Four joints in a breaker's closing linkage need a hinge pin, and one design should serve them all.

Distances from each joint's middle plane:
- Three pole joints: a steel crank 8 thick, bore 8, between two laminate links 6 thick, bore 8.1. The pack reaches 10.2 on each side.
- One knee joint: a hardened roller 8 wide, bore 8.05, between two pairs of steel links 3 thick, bore 8. The pack reaches 10.4 on each side.
- Load: up to 1.5 kN at the knee, with shock at every closing. All parts turn on the pin.
- Pole joints lie in a window 28 wide, centred on the joint.
- One pin can only be put in endways, through a 13 mm hole.
- It must come out again for service.
- Quantity: 8,000 a year.

The knee's pack is the wider one, 20.8, so it sets the length: a shank of 21 leaves 0.2 of play there and 0.6 at the poles, and one pin fits both.

Strength is no problem. At the knee, 1.5 kN bends the 7.95 shank to 105 MPa at most, even if the outer links took it all. Wear is, because a hardened roller turns on it under shock. So the pin is turned from 16MnCr5, case-hardened to 58 HRC and ground, with a tough core.

The head is 12 across and 1.5 thick: enough to hold the links, and small enough for the 13 mm hole. The other end has a groove of 6 for an E-clip, so the pin comes out without damage. Head and clip end reach 12.0 and 12.9 from the middle, inside the window's 14.

CAD program (CadQuery, mm):

```python
"""Link pin, along z from under its head; the joint's middle plane lies at z = 10.5."""

import cadquery as cq

PLAY = 0.2  # end play of levers and rollers
RUN = 0.05  # off a shaft that turns
E_CLIP = {3: (2.3, 6, 0.6), 4: (3.2, 7, 0.6), 6: (5, 11, 0.7), 8: (6, 12, 0.7), 10: (8, 16, 1), 12: (9, 18.5, 1.1), 16: (12, 23, 1.3)}  # by shaft: groove, outside, thickness
CAM_T = 8
LINK_T = 3
MAIN_LINK_X = CAM_T / 2 + PLAY
TRIP_LATCH_X = MAIN_LINK_X + LINK_T
GUIDE_LINK_X = TRIP_LATCH_X + PLAY
LINK_PIN_X = GUIDE_LINK_X + LINK_T + PLAY / 2


def stepped(*steps, start=0, edge=0.3):
    """Half the section of a turned piece along z, from steps (diameter, length), with both ends chamfered."""
    points, z = [], start
    for d, length in steps:
        points += [(d / 2, z), (d / 2, z + length)]
        z += length
    first, last = points[0][0], points[-1][0]
    return cq.Workplane("XZ").polyline([(0, start), (first - edge, start), (first, start + edge), *points[1:-1], (last, z - edge), (last - edge, z), (0, z)]).close()


def clip_end(d):
    """The groove for an E-clip and the end of the pin beyond it."""
    groove, _, t = E_CLIP[d]
    return [(groove, t + 0.05), (d - RUN, d / 5)]


pin = stepped((12, 1.5), (8 - RUN, 2 * LINK_PIN_X), *clip_end(8), start=-1.5).revolve(360, (0, 0), (0, 1))

result = pin
```
